Design what closes the outside of a pallet robot's far leg. Datum: floor under the robot's middle; x forward, y outward, z up.

- Covers lie on it at y = 628. M5 screws: x = 0, ±433 (z 46, 164) and ±470, ±600 (z 46). M4: ±255 (z 78), ±205 (z 114).
- Floor plates: z 32 to 38, absent from x = −185 to 590, where a drive unit enters from below.
- Deck underside: z 177.
- Ties 8 thick reach y 628 at x = −25 and 418, z 165 to 177.
- A tower post meets it at x 457 to 463, above z 132.
- Scanners look out beyond x = ±452, z 104 to 128. Lamps fill x 450 to 577 at both ends, z 149 to 165, 7 deep.
- A 20 mm pivot pin at x 280, z 90 has a 90° head, 24 across, that must sit flush. It brings 2.6 kN upward and 1.9 kN sideways.

Indoors; 200 a year.

Everything here lies in one plane, so I make it a flat 6 mm S355 plate, laser-cut and welded in. It fills y 622 to 628.

Between x = ±448 it rises to the deck at z 177. Beyond that it drops to z 100, which is 4 mm under the scanners' view, and runs on to x = ±614 for the cover screws. Two short arms reach the tower post at x 463, above and below a 20 mm gap for the lamp.

Where the floor is missing, the lower edge continues down to z 32. This long tab fits between the two floor plates with 0.2 mm at each end and locates the wall. Notches 8.4 wide take the ties.

The pin's countersink is 26 across and 3 deep, leaving 3 mm of straight bore: 2600 / (20 x 3) = 43 MPa. I ream and countersink it after welding, in line with the opposite wall, because welding would pull a finished hole out of line. Cover holes are tapped directly in the plate.

The part in OpenSCAD (millimetres):

```openscad
// Outer wall.

$fn = 96;

WIDTH = 1296;
BUMPER_OUT = 18;
BODY_Y = WIDTH / 2 - BUMPER_OUT;
SKIN = 2;
FRAME_Y = BODY_Y - SKIN;
DECK_Z = 180;
DECK_T = 3;
SKIRT_X = 445;
INSET_SCREWS = [for (s = [-1, 1], p = [[255, 78], [205, 114]]) [s * p[0], p[1]]];
AMBER_Z = [152, 162];
LOW_SCREW_Z = 46;
LOW_CORNER_X = [470, 600];
SKIRT_SCREW_X = [-433, 0, 433];
SKIRT_SCREW_Z = 164;
SKIRT_SCREWS = [for (x = SKIRT_SCREW_X, z = [LOW_SCREW_Z, SKIRT_SCREW_Z]) [x, z]];
CORNER_SIDE_SCREWS = [for (s = [-1, 1], x = LOW_CORNER_X) [s * x, LOW_SCREW_Z]];
FLOOR_Z = 32;
PLATE = 6;
THICK = 8;
FLOOR_TOP = FLOOR_Z + PLATE;
WALL_TOP = DECK_Z - DECK_T;
WALL_X = 614;
LOW_WALL_Z = 100;
FIT = 0.2;
BEAM_Z = 132;
WELL_X = [-185, 590];  // the leg has no floor here, and the drive unit goes in from below
BRIDGE_T = 12;
LEG_TIES = [-25, 418];
TOWER_X = 455;
DRIVE_X = 160;
PIVOT_X = 120;
PIVOT_Z = 90;
PIVOT_D = 20;
PIVOT_SINK = 26;
BATTERY_X = TOWER_X + SKIN + PLATE;
LAMP_GAP = [AMBER_Z[0] - 5, AMBER_Z[1] + 5];
CORNER_R = 3;
EPS = 0.01;

module field(u0, u1, v0, v1) {
    translate([u0, v0]) square([u1 - u0, v1 - v0]);
}

module holes(d, points) {
    for (p = points) translate(p) circle(d = d);
}

// The room for tabs of this width.
module notches(places, v0, v1, width) {
    for (u = places)
        field(u - width / 2 - FIT, u + width / 2 + FIT, v0, v1);
}

// The full-height middle and the low ends, with rounded corners where they step.
module wall_outline() {
    offset(r = -CORNER_R) offset(delta = CORNER_R) {
        hull() {
            field(-WALL_X, WALL_X, FLOOR_TOP, LOW_WALL_Z - CORNER_R);
            for (s = [-1, 1])
                translate([s * (WALL_X - CORNER_R), LOW_WALL_Z - CORNER_R]) circle(CORNER_R);
        }
        field(-SKIRT_X - 3, SKIRT_X + 3, FLOOR_TOP, WALL_TOP);
    }
}

module wall_profile() {
    difference() {
        union() {
            wall_outline();
            field(SKIRT_X, BATTERY_X, BEAM_Z, WALL_TOP);  // it reaches the tower's post above and below the amber lamp
            // a long tab between the floors
            field(WELL_X[0] + FIT, WELL_X[1] - FIT, FLOOR_Z, FLOOR_TOP + EPS);
        }
        offset(r = CORNER_R) offset(delta = -CORNER_R)
            field(SKIRT_X + 3, WALL_X, LAMP_GAP[0], LAMP_GAP[1]);
        // notches for the ties
        notches(LEG_TIES, WALL_TOP - BRIDGE_T, WALL_TOP + EPS, THICK);
        holes(5, concat(SKIRT_SCREWS, CORNER_SIDE_SCREWS));
        holes(4, INSET_SCREWS);
    }
}

// A through hole with a 90 degree countersink, going up from z = 0.
module countersink_hole(d, sink, depth) {
    rotate_extrude()
        polygon([
            [0, -EPS],
            [sink / 2 + EPS, -EPS],
            [d / 2, (sink - d) / 2],
            [d / 2, depth + EPS],
            [0, depth + EPS]
        ]);
}

difference() {
    translate([0, FRAME_Y, 0]) rotate([90, 0, 0])
        linear_extrude(PLATE) wall_profile();
    translate([DRIVE_X + PIVOT_X, FRAME_Y, PIVOT_Z]) rotate([90, 0, 0])
        countersink_hole(PIVOT_D, PIVOT_SINK, PLATE);
}
```
